Design the lid that closes the wiring room at the back of a motor. It is opened only for repair.

- It lies in a recess of the rear housing. The recess's walls are 40.8 from the motor's axis at the depth where the lid rests and 41.0 at the mouth, on all four sides. The corners are recessed: walls there are 26.9 from the axis at that depth, with radii of about 7. The outer corners have radii of about 1.4.
- It rests on four collars, 6 across, on a 49 square, 2.5 below the housing's rear face. Nothing may stand proud of that face.
- Fixing: an ISO 10642 M3 x 8 screw in each collar; head 6.72 across and 1.86 high.
- It presses a soft gasket that runs along the recess's edge, and must not bow between the screws.
- Splashes, dust, 90 °C.
- Volume: 10,000 a year.

A flat plate does the job, and at this volume it is pierced, countersunk and blanked from strip. 5052-H32 blanks cleanly and resists corrosion, so it stays bare.

I use the whole 2.5 of depth, because the gasket pushes up along edges that lie well outside the screws, and stiffness grows with the cube of the thickness. The face then ends flush with the housing.

The outline is 81.35 square with the same recessed corners. Its sides lie 40.675 from the axis, which leaves about 0.13 at the cover's underside and more at the recess's mouth, so the cover drops in without a tool.

The holes are 3.4, with 90 degree countersinks of 6.9. These are 1.75 deep, which leaves 0.75 of straight hole under the head, and the 6.72 heads sit just below the surface. The outer corners are rounded by 1.3 and the recessed ones by 7.25.

The part in CadQuery (millimetres):

```python
"""Rear cover. The motor's axis is z; the underside, which rests on the collars, lies at z = 0 and the outer face at z = 2.5."""

import cadquery as cq

FRAME = 85.85
NOTCH, NOTCH_R = 29, 5  # the recesses along the housing's four outer corners: their walls' distance from the axis, inner radius
HALF = FRAME / 2
REBATE_R = 1.3
SCREW_HOLE = 3.4
COVER_SCREW_SQUARE = 49
COVER_T, COVER_INSET = 2.5, 2.25
SINK_D = 6.9

side, notch = HALF - COVER_INSET, NOTCH - COVER_INSET


def at_side(edge):
    """Whether the edge lies on one of the cover's four outermost walls."""
    c = edge.Center()
    return max(abs(c.x), abs(c.y)) > side - 1e-4


def on_diagonal(edge):
    """Whether the edge is the inner corner of a recess."""
    c = edge.Center()
    return abs(abs(c.x) - abs(c.y)) < 1e-4


cover = (
    cq.Workplane("XY")
    .rect(2 * side, 2 * notch)
    .extrude(COVER_T)
    .union(cq.Workplane("XY").rect(2 * notch, 2 * side).extrude(COVER_T))
)
cover = cover.edges("|Z").filter(at_side).fillet(REBATE_R)
cover = cover.edges("|Z").filter(on_diagonal).fillet(NOTCH_R + COVER_INSET)
cover = (
    cover.faces(">Z")
    .workplane(origin=(0, 0, COVER_T))
    .rect(COVER_SCREW_SQUARE, COVER_SCREW_SQUARE, forConstruction=True)
    .vertices()
    .cskHole(SCREW_HOLE, SINK_D, 90)
)

result = cover
```
